- Holds a drone's battery and most of its electronics. Once the battery and the payload behind it are out, it lifts out with the electronics as one unit through a hatch opening 98 mm wide.
- Datum, mm: centre line, on the foam floor, 79 behind the nose; y aft, z up. Ahead of y -4 the floor is 4.5 higher.
- Pack: three 18.6 cells in a triangular bundle, 68 long across the body, 155 g, held by a 20 mm strap.
- Screws: two 2.2 mm tapping, at (±23, 27).
- Power board: underside at z 10.5, holes at (±21, -29.5).
- Radio 33 x 21 and satellite receiver 22 x 22: undersides at z 33.1, centred at y -15 and -52; 19 g together.
- WLAN module 18 x 37 at (-40, 26.5), underside at z 25.1, with a speed controller 17 x 26 hanging below it in moving air.
- Pack's XT30 plug and socket, 5.2 wide: lie across the front wall at x 41, underside at z 35.9.
- Landing stops at 10 g. A payload of up to 180 g behind the pack leans on it.
- Ceiling: z 55. 300 a year.

Power board, shelf, bracket and pack seat sit at four heights, yet must come out together. One PA12 powder print joins them without a mould or fasteners between them.

A 2 mm front wall, 94 mm wide, is the backbone. The pack's floor stands 5.5 mm up on two runners, so the strap passes beneath. The runners take the two screws, whose heads sit sunk below the pack. Small lips at both ends stop the pack sliding sideways.

In a hard stop, pack and payload push forward with 0.335 kg x 98 m/s² = 33 N. Through the strap this meets the 5 mm strip between two lead windows 20 mm high, 7.8 mm above its foot: 33 x 7.8 x 12.2² / 20² = 96 N mm on 3.3 mm³ gives 29 MPa, about 0.6 of the nylon's strength.

The shelf reaches 62 mm forward at 1.6 mm thick, stiffened by a 6 mm rib. Windows in the wall pass leads and cooling air.

CAD program (FreeCAD, mm):

```python
"""Battery holder. Floor, front wall, radio shelf and brackets, which come out through the hatch as one; origin at the foot of the wall's rear face."""

import FreeCAD as App
import Part
from FreeCAD import Vector

SKID_X = 23
SKID_W = 14
NOSE_FLOOR = 19
BATTERY_FLOOR = 14.5
CELL_D, PACK_L, PACK_X = 18.6, 68, 4         # sleeved 18650 cells
HOLDER_Y, HOLDER_HALF, HOLDER_WALL, HOLDER_TOP, HOLDER_FLOOR = 79, 47, 2, 58, 5.5
HOLDER_LIP = (1.5, 12, 3)
HOLDER_SEAT = 1.5
ANCHOR_Y = 106
HOLDER_WINDOWS = [(-40.5, 19.5, 9, 7), (-29, 11, 10, 11), (34, 11, 18, 10), (-9, 17, 13, 20), (9, 17, 13, 20)]    # x, z, width, height: leads and air
STRAP_X, STRAP_W, STRAP_T = -2, 20, 1.2
SHELF_Z, SHELF = 47.6, (34, 62, 1.6)
XT30_AT, XT30 = (41, 77, 55.5), (5.2, 12, 10.2)
WLAN_AT = (-40, 105.5, 39.6)
BOARD_HOLE = 2.4
PILOT_D = 1.8
BOSS_D = 5
POWER_AT = (0, 60, 25)
POWER_HOLES = [(-21, -10.5), (21, -10.5)]
SIDES = (1, -1)                              # left, right


def whole(half):
    """A symmetric outline from its left half."""
    return [*half, *((-x, y) for x, y in half[::-1] if x)]


def block(width, depth, height, x, y, z):
    """A box centred on x that starts at y and z."""
    return Part.makeBox(width, depth, height, Vector(x - width / 2, y, z))


high, edge, foot = HOLDER_TOP - BATTERY_FLOOR, HOLDER_HALF, NOSE_FLOOR - BATTERY_FLOOR
shelf, bracket, floor = SHELF_Z - BATTERY_FLOOR, WLAN_AT[2] - BATTERY_FLOOR, 2 * CELL_D - 3

outline = [Vector(x, 0, z) for x, z in whole([(edge, 0), (edge, high - 8), (edge - 6, high)])]
wall = Part.Face(Part.makePolygon(outline + outline[:1])).extrude(Vector(0, -HOLDER_WALL, 0))
for x, z, width, height in HOLDER_WINDOWS:
    window = block(width, HOLDER_WALL, height, x, -HOLDER_WALL, z - height / 2)
    corners = [e for e in window.Edges if abs(e.Vertexes[0].Y - e.Vertexes[-1].Y) > 1]
    wall = wall.cut(window.makeFillet(3, corners))

solids, cuts = [], []
solids.append(block(2 * edge - 14, 2.5, 1.6, 0, -HOLDER_WALL - 2.5, high - 1.6))
depth = 4 * HOLDER_WALL + 2
cuts.append(block(XT30[0] + 1.2, depth, XT30[2], XT30_AT[0], -depth / 2, XT30_AT[2] - XT30[2] / 2 - BATTERY_FLOOR))

solids.append(block(PACK_L + 1 + 2 * HOLDER_LIP[0], floor, 2, PACK_X, 0, HOLDER_FLOOR - 2))
for s in SIDES:
    x = PACK_X + s * (PACK_L + 1 + HOLDER_LIP[0]) / 2
    solids.append(block(*HOLDER_LIP, x, HOLDER_LIP[1] / 2, HOLDER_FLOOR))
    solids.append(block(SKID_W, floor, HOLDER_FLOOR, s * SKID_X, 0, 0))
    y = ANCHOR_Y - HOLDER_Y
    cuts.append(Part.makeCylinder(BOARD_HOLE / 2, HOLDER_FLOOR, Vector(s * SKID_X, y, 0)))
    cuts.append(Part.makeCylinder(BOSS_D / 2, HOLDER_FLOOR - HOLDER_SEAT, Vector(s * SKID_X, y, HOLDER_SEAT)))
cuts.append(block(STRAP_W + 1, STRAP_T + 0.4, HOLDER_FLOOR, STRAP_X, 0, 0))

solids.append(block(*SHELF, 0, -HOLDER_WALL - SHELF[1], shelf - SHELF[2]))
solids.append(block(1.6, SHELF[1], 6, 0, -HOLDER_WALL - SHELF[1], shelf - 6))
solids.append(block(14, WLAN_AT[1] - HOLDER_Y + 10, 1.6, WLAN_AT[0] + 1, 0, bracket - 1.6))

for x, y in POWER_HOLES:
    front, top = POWER_AT[1] + y - HOLDER_Y, POWER_AT[2] - BATTERY_FLOOR
    solids.append(block(BOSS_D - 1, -front - HOLDER_WALL, 1.6, x, front, foot))
    solids.append(block(BOSS_D - 1, 2, top - foot, x, POWER_AT[1] + 1 - HOLDER_Y, foot))
    solids.append(Part.makeCylinder(BOSS_D / 2, top - foot, Vector(x, front, foot)))
    cuts.append(Part.makeCylinder(PILOT_D / 2, top - foot, Vector(x, front, foot)))

holder = wall.multiFuse(solids).removeSplitter()
result = holder.cut(cuts).removeSplitter()
Part.show(result)
```
